Two arms of a quadcopter fold by hand between two plates. This part holds the plates apart along one side and keeps both arms open in flight. Datum: frame centre, at the height of the arms' axes; the part lies on the -y side.

- Plates: 1.5 thick, inner faces at z = ±10.5. M3 screws enter from both at (±45, -67). Each plate has a 4.1 locating hole at (0, -67).
- Arms: tubes 14 across, turning about vertical axes at (±34, -34). Folded, they point along ±x. Open, they point 45° outward, toward (±1, -1), and must stop there.
- A metal root covers each tube to 28 from its pivot.
- Holding moment when open: about 0.6 N m at each pivot, yet a hand must release it. The pivots carry the thrust.
- No loose parts or tools for the crew.
- Frequent folding outdoors; 6,000 a year.

Spacing, stopping and latching can share one moulding, and glass-filled nylon is both stiff enough for a post and springy enough for a clip.

Each clip is centred 34.5 from the pivot and is 6 thick, so it starts 3.5 beyond the metal root. There 0.6 N m means a pull of 17 N. The seat is 14.05 and the mouth 12.6, which makes each jaw give 0.7 as the tube passes. Slots reaching 12 behind the tube's axis lengthen the 2.4 thick jaws to about 15. Their strain is then 1.5 x 2.4 x 0.7 / 15² = 1.1 %. The clips are 18.8 high, leaving each jaw 1.1 before it meets a plate.

A peg 4 across and 1.2 high on each face locates the plates without standing proud. Holes of 4 take brass inserts for the screws. Windows between 2.5 rails save weight. Windows and throats open outward along the arms, so four slides form them.

The model, in CadQuery:

```python
"""Side spacer. Its clips latch two arms open."""

import math
import cadquery as cq

PIVOT = 34  # x and y of the fold pivots
FOLD = 45  # degrees, from open to folded along x
DRAFT = 1  # of the mouldings, degrees
GAP = 21
M3_CLEAR = 3.4
SPACER_AT, SPACER_W, SPACER_RAIL, SPACER_RIB = 67, 8, 2.5, 2
SIDE_POST = 45  # the spacer's screws, from the middle of the side
PEG = (4, 1.2)  # above and below on each spacer: they set the plates over each other
CLIP_R, CLIP_T, CLIP_BACK, CLIP_REACH = 34.5, 6, 14.5, 5  # from the pivot; thickness; behind and beyond the tube's axis
CLIP_H, CLIP_BORE, CLIP_MOUTH, CLIP_FLARE = 18.8, 14.05, 12.6, 14.4
JAW_ROOT = 12
JAW_SLOT = 1.2
INSERT_M3 = (4, 4)
EDGE = 0.3  # lead-ins and broken edges
SIDES = (1, -1)


def slope(degrees):
    return math.tan(math.radians(degrees))


def clip_plane(side):
    """Where a spacer's clip grips the tube: z along the arm, x toward the clip's mouth. Spacers are drawn on the -y side, z = 0 at the arms' axes."""
    turn = math.radians(FOLD)
    along = cq.Vector(side * math.sin(turn), -math.cos(turn), 0)
    mouth = cq.Vector(side * math.cos(turn), math.sin(turn), 0)
    return cq.Plane(cq.Vector(side * PIVOT, -PIVOT, 0) + along * CLIP_R, xDir=mouth, normal=along)


def clip_throat(workplane, length):
    """The tube's seat, the barbs that hold it, and the flared lead-in."""
    barb = math.sqrt(CLIP_BORE ** 2 - CLIP_MOUTH ** 2) / 2
    return (
        workplane
        .circle(CLIP_BORE / 2)
        .extrude(length)
        .polyline([
            (0, -CLIP_MOUTH / 2), (barb + 0.5, -CLIP_MOUTH / 2), (CLIP_REACH, -CLIP_FLARE / 2), (CLIP_REACH + 1, -CLIP_FLARE / 2),
            (CLIP_REACH + 1, CLIP_FLARE / 2), (CLIP_REACH, CLIP_FLARE / 2), (barb + 0.5, CLIP_MOUTH / 2), (0, CLIP_MOUTH / 2),
        ])
        .close()
        .extrude(length)
        .pushPoints([(-JAW_ROOT / 2, side * (CLIP_BORE - JAW_SLOT) / 2) for side in SIDES])
        .slot2D(JAW_ROOT, JAW_SLOT)
        .extrude(length)
    )


def spacer_blank():
    """The spacer as the two mould halves form it, before its slides."""
    body = (
        cq.Workplane("XY", origin=(0, -SPACER_AT, 0))
        .slot2D(2 * SIDE_POST + SPACER_W, SPACER_W)
        .extrude(GAP / 2, taper=DRAFT / 2)
    )
    for side in SIDES:
        clip = clip_plane(side)
        points = [
            clip.toWorldCoords((u, 0, w * CLIP_T / 2)).toTuple()[:2]
            for u, w in ((-CLIP_BACK, 1), (CLIP_REACH, 1), (CLIP_REACH, -1), (-CLIP_BACK, -1))
        ]
        points += [(side * SIDE_POST, points[3][1]), (side * SIDE_POST, points[0][1])]
        body = body.union(
            cq.Workplane("XY").polyline(points[::side]).close().extrude(CLIP_H / 2, taper=DRAFT / 2)
        )
    peg = (
        cq.Workplane("XY", origin=(0, -SPACER_AT, GAP / 2))
        .circle(PEG[0] / 2)
        .extrude(PEG[1])
        .faces(">Z")
        .edges()
        .chamfer(EDGE)
    )
    body = body.union(peg)
    for side in SIDES:
        for radius, depth in ((INSERT_M3[0] / 2, INSERT_M3[1]), (M3_CLEAR / 2, GAP / 2)):
            hole = cq.Solid.makeCone(
                radius - depth * slope(DRAFT / 2), radius, depth,
                pnt=cq.Vector(side * SIDE_POST, -SPACER_AT, GAP / 2 - depth),
            )
            body = body.cut(cq.Workplane(obj=hole))
    return body.mirror("XY", union=True)


def spacer_window(side):
    """The slide that opens one window, from outside; it draws along the arm, as the clip's does."""
    wall = SPACER_W / 2 + 0.2
    wide = SIDE_POST - SPACER_RIB / 2
    profile = cq.Sketch().rect(wide, GAP - 2 * SPACER_RAIL).vertices().fillet(1)
    start = cq.Plane(
        origin=(side * (wide + SPACER_RIB) / 2, -SPACER_AT - SPACER_W / 2, 0), xDir=(1, 0, 0), normal=(0, 1, 0)
    )
    window = cq.Workplane(start).placeSketch(profile).extrude(SPACER_W + 0.5, taper=DRAFT)

    # the outer end slants with the slide
    turn = math.radians(FOLD + DRAFT)
    past_post = cq.Vector(side * math.cos(turn), math.sin(turn), 0)
    end = cq.Plane(
        cq.Vector(side * SIDE_POST, -SPACER_AT, 0) - past_post * wall, xDir=cq.Vector(0, 0, 1), normal=past_post
    )
    return window.cut(cq.Workplane(end).rect(2 * GAP, 2 * GAP).extrude(2 * GAP))


def clip_core(side):
    """The slide that forms one clip's throat, from outside."""
    reach = CLIP_T / 2 + 1
    return clip_throat(cq.Workplane(clip_plane(side)).workplane(offset=-reach), 2 * reach)


result = spacer_blank()
for side in SIDES:
    result = result.cut(spacer_window(side)).cut(clip_core(side))
```
